Each end of a carbon rod needs a cup that sits on a ball and can come off it sideways. Take the ball's centre as datum, with the rod running down and the cup open toward x. The 16 mm ball lies in a plastic liner, 20 mm in diameter outside, round at the back and straight for 2 mm past the centre. A bead 0.12 mm high runs round that straight part. Worn liners get pushed out from behind. The ball's 7 mm neck leads along x to a 14.6 mm collar, 19.5 mm away; the rod swings 30° to either side of square in use. The tube is 16 mm outside and ends 42 mm below the ball. A 6 mm cross pin for springs passes 34 mm below, along y, and its bushes start 10.6 mm from the middle. Along the rod: 635 N. The robots are fast, so mass counts. 2,400 a year.

6061 bar, turned from both ends, then milled and drilled from the side for the cup, the scoop and the cross holes, gives a light cup with a true bore. The dome is 27 mm, which leaves 3.5 mm round the liner. The shank is 21 mm, just inside the bushes.

The open side is cut 2 mm past the ball's centre, level with the liner's rim. Below the ball it is scooped in an arc that runs out to the shank 29.5 mm down, so the rod can swing without meeting the collar.

The liner snaps into a shallow groove, 0.17 mm deep for its 0.12 mm bead. A 4 mm hole through the dome's pole lets a punch push it out again.

The tube is bonded 22 mm deep in a 16.2 mm bore. That is 1,100 mm² of glue, so 635 N means 0.6 MPa. The bore is 0.5 mm deeper than the lap, which lets a jig set the rod's length. About 4.5 mm of solid metal remains between it and the cross pin's hole.

CAD program (build123d, mm):

```python
"""Socket. The ball's centre is the origin; the cup opens toward +x and the shank runs down."""

import functools
import math
from build123d import *

LEAD_IN = 0.5
DOME_D, SHANK_D, SOCKET_L, POLE_D, SOCKET_LIP = 27, 21, 64, 4, 2
SCOOP = [(12, SOCKET_LIP), (22.5, 5), (29.5, SHANK_D / 2)]  # an arc: from the ball's centre, and across
TUBE_D = 16
TUBE_LAP = 22
GLUE_GAP = 0.2
TUBE_END_PLAY = 0.5
LINER_D = 20
BARB = 0.12
BARB_W = 1.3
BARB_PLAY = 0.05
PIN_AT = 34
PIN_D = 6
UP = (Align.CENTER, Align.CENTER, Align.MIN)


def facing(at, way):
    return Plane(origin=at, z_dir=way).location


def section(*points):
    """The half section (radius, z) of a round piece."""
    with BuildSketch(Plane.XZ) as sketch:
        Polygon(*points, align=None)
    return sketch.sketch


@functools.cache
def seat(d, depth):
    """A flat-bottomed bore with a lead-in."""
    with BuildPart() as hole:
        revolve(section((0, 0), (0, -depth), (d / 2, -depth), (d / 2, -LEAD_IN), (d / 2 + LEAD_IN, 0)), Axis.Z)
    return hole.part


def socket_section():
    """From where the dome meets the shank, down to the socket's open end, where the tube enters."""
    r = SHANK_D / 2
    return [(r, -math.sqrt(DOME_D ** 2 - SHANK_D ** 2) / 2), (r, 1.5 - SOCKET_L), (r - 1.5, -SOCKET_L)]


points = socket_section()
with BuildPart() as socket:
    with BuildSketch(Plane.XZ):
        with BuildLine():
            ThreePointArc((0, DOME_D / 2), (DOME_D / 2, 0), points[0])
            Polyline(*points, (0, -SOCKET_L), (0, DOME_D / 2))
        make_face()
    revolve(axis=Axis.Z)
    with BuildSketch(Plane.XZ):  # the open side, scooped so that the rod can swing sideways
        with BuildLine():
            ThreePointArc(*[(x, -s) for s, x in SCOOP])
            Polyline((SCOOP[-1][1], -SCOOP[-1][0]), (DOME_D, -SCOOP[-1][0]), (DOME_D, DOME_D), (SOCKET_LIP, DOME_D), (SOCKET_LIP, -SCOOP[0][0]))
        make_face()
    extrude(amount=DOME_D, both=True, mode=Mode.SUBTRACT)
    Sphere(LINER_D / 2, rotation=(0, 90, 0), mode=Mode.SUBTRACT)
    with Locations(facing((0, 0, 0), (1, 0, 0))):
        Cylinder(LINER_D / 2, DOME_D, align=UP, mode=Mode.SUBTRACT)
        Cylinder(LINER_D / 2 + BARB + BARB_PLAY, BARB_W, align=UP, mode=Mode.SUBTRACT)
        Hole(POLE_D / 2)
    with Locations(facing((0, 0, -SOCKET_L), (0, 0, -1))):
        add(seat(TUBE_D + GLUE_GAP, TUBE_LAP + TUBE_END_PLAY), mode=Mode.SUBTRACT)
    with Locations(facing((0, 0, -PIN_AT), (0, 1, 0))):
        Hole(PIN_D / 2)

result = socket.part
```
